Rear passengers on the left of a small aircraft look out through this pane. It is fixed behind an outer panel whose opening is 1,010 mm long and 580 mm high with 70 mm corners; measured from the centre of that opening, the cabin skin behind has its own opening of 1,066 × 636 mm with 12 mm corners, and the pane has to lie inside it. Both follow a flank that curves in from the bottom of the view to the top, by about 80 mm at the rear end and 125 mm at the front end. At 200 km/h the air can suck outward with 1.9 kPa. The pane stands in sun and rain, and 30 are needed each year.

A flat sheet can't follow a flank that curves in by up to 125 mm and bulges along its length as well, so the pane is heat-formed from acrylic over a tool and trimmed square to it.

It measures 1,050 × 620 mm. That gives a 20 mm lap behind the panel on every side and leaves 8 mm to the edge of the skin's opening. The corners stay square: the panel's rounded corners hide them, and they add area for the adhesive.

The pane sits on the inner side of the panel, so suction presses it against the lap and does not peel it off. The load is about 1.9 kPa × 0.65 m² = 1.2 kN, spread over more than 3 m of edge. The wall is 2.7 mm after forming, and the pane weighs about 2 kg.

The model, in FreeCAD:

```python
"""Side window left.

x runs aft, y up and z outward. The origin is level with the centre of the panel's opening, about 215 mm inboard of the pane.
"""

import math
import FreeCAD as App
import Part
from FreeCAD import Vector

CABIN_END, CABIN_END_Z = 8250, 1600
CABIN_SKIN = 2.5
SIDE_PANE_WALL = 2.7
EDGE_BOND = 0.04
CABIN = [
    (2335, 2, 948, 952, 950, 2, 2), (2340, 45, 912, 990, 951, 2, 2), (2365, 112, 858, 1052, 953, 2, 2), (2460, 232, 750, 1190, 962, 2, 2.1),
    (2670, 392, 620, 1395, 985, 2.05, 2.3), (3000, 548, 512, 1630, 1020, 2.15, 2.6), (3500, 680, 440, 1885, 1080, 2.2, 2.9),
    (4200, 760, 420, 2080, 1150, 2.25, 3.1), (5000, 770, 430, 2160, 1220, 2.3, 3.1), (5700, 725, 480, 2130, 1280, 2.4, 2.9),
    (6400, 610, 630, 2020, 1370, 2.35, 2.5), (7100, 440, 905, 1905, 1480, 2.15, 2.2), (7700, 280, 1205, 1815, 1560, 2, 2),
    (CABIN_END, 134, 1466, 1734, CABIN_END_Z, 2, 2)]
GORES = 80  # round one section
DOOR_END = 4230
SIDE_WINDOW = (4370, 5380, 1160, 1740)  # x from, x to, z from, z to
PANE_LAP = 20


def eased(rows, step, turn):
    """More rows, at most `step` and `turn` degrees apart, on curves through the given ones that never overshoot them."""
    gaps = [math.hypot(b[0] - a[0], b[1] - a[1]) for a, b in zip(rows, rows[1:])]
    rates = [[(v - u) / h for u, v in zip(a, b)] for a, b, h in zip(rows, rows[1:], gaps)]
    inner = [[3 * (g + h) / ((2 * h + g) / p + (h + 2 * g) / q) if p * q > 0 else 0 for p, q in zip(a, b)]
             for a, b, g, h in zip(rates, rates[1:], gaps, gaps[1:])]
    slopes, out = [rates[0], *inner, rates[-1]], []
    for k, h in enumerate(gaps):
        bend = max(sum(abs(math.atan2(end[i], end[0]) - math.atan2(rates[k][i], rates[k][0])) for end in slopes[k:k + 2])
                   for i in range(1, 4))
        count = math.ceil(max(h / step, math.degrees(bend) / turn))
        for t in (i / count for i in range(count)):
            out.append([(1 + 2 * t) * (1 - t) ** 2 * a + t * (1 - t) ** 2 * h * p + t * t * (3 - 2 * t) * b + t * t * (t - 1) * h * q
                        for a, b, p, q in zip(rows[k], rows[k + 1], slopes[k], slopes[k + 1])])
    return [*out, list(rows[-1])]


def body_rings(rows, gores, offset):
    """A body's sections, `offset` further out, from the left round the keel and the crown. Each gore touches the superellipses of its rows."""
    angles = [(j + 0.5) * math.tau / gores for j in range(-1, gores + 1)]
    normals = [(-math.cos(a), -math.sin(a)) for a in angles]

    def reach(x, half, keel, crown, mid, above, below):
        out = []
        for c, s in normals:
            high, q = (crown - mid, above / (above - 1)) if s > 0 else (mid - keel, below / (below - 1))
            out.append(mid * s + (abs(half * c) ** q + abs(high * s) ** q) ** (1 / q))
        return out

    rings = []
    for row, before, after in zip(rows, rows[:1] + rows, rows[1:] + rows[-1:]):
        slopes = [(b - a) / (after[0] - before[0]) for a, b in zip(reach(*before), reach(*after))]
        steep = sum(slopes) / len(slopes)
        shift = -offset * steep / math.hypot(1, steep) * (abs(steep) > 1)
        sides = [(h + offset * math.hypot(1, m) + shift * m, *normal) for h, m, normal in zip(reach(*row), slopes, normals)]
        rings.append([Vector(row[0] + shift, (g * t - h * s) / (c * t - d * s), (h * c - g * d) / (c * t - d * s))
                      for (g, c, s), (h, d, t) in zip(sides, sides[1:])])
    return rings


def stretch(net, first, last):
    """Those sections of the net that cover the stretch from `first` to `last`."""
    stations = [round(ring[0].x) for ring in net]
    start = max(sum(x <= first for x in stations) - 1, 0)
    end = sum(x < last for x in stations) + 1
    return net[start:end]


def facets(net):
    """The corners of each face of a net; a twisted one folds outward."""
    for ring, following in zip(net, net[1:]):
        for a, b, d, c in zip(ring, ring[1:], following, following[1:]):
            normal = (c - a).cross(d - b)
            twist = normal.dot(b - a)
            if abs(twist) <= 1e-7 * normal.Length:
                yield [a, b, c, d]
            elif twist > 0:
                yield [a, b, d]
                yield [b, c, d]
            else:
                yield [a, b, c]
                yield [a, c, d]


def polygon(corners):
    return Part.Face(Part.makePolygon(corners + corners[:1]))


def panels(net):
    return [polygon(corners) for corners in facets(net)]


def rim_of(net):
    return net[0] + [ring[-1] for ring in net[1:-1]] + net[-1][::-1] + [ring[0] for ring in net[-2::-1]]


def walled(face, back):
    """The solid between two nets."""
    return Part.Solid(Part.Shell(panels(face) + panels(back) + panels([rim_of(face), rim_of(back)])))


CABIN_ROWS = eased(CABIN, 250, 4)


def rear_flank(offset):
    """Right net, from the keel to the crown."""
    keel = GORES // 4
    rings = body_rings(CABIN_ROWS, GORES, offset)
    return stretch([ring[keel:3 * keel + 1] for ring in rings], DOOR_END, 6750)


def make_side_window_right():
    x0, x1, z0, z1 = SIDE_WINDOW
    base = App.Placement(Vector((x0 + x1) / 2, 540, (z0 + z1) / 2), App.Rotation(Vector(1, 0, 0), -90))
    long, wide = x1 - x0 + 2 * PANE_LAP, z1 - z0 + 2 * PANE_LAP
    inner = CABIN_SKIN - EDGE_BOND - SIDE_PANE_WALL
    flank = walled(rear_flank(inner + SIDE_PANE_WALL), rear_flank(inner))
    flank = flank.transformed(base.inverse().toMatrix())
    box = Part.makeBox(long, wide, 500, Vector(-long / 2, -wide / 2, 0))
    return flank.common(box).removeSplitter()


part = make_side_window_right()

result = part.mirror(Vector(0, 0, 0), Vector(0, 1, 0))
Part.show(result)
```
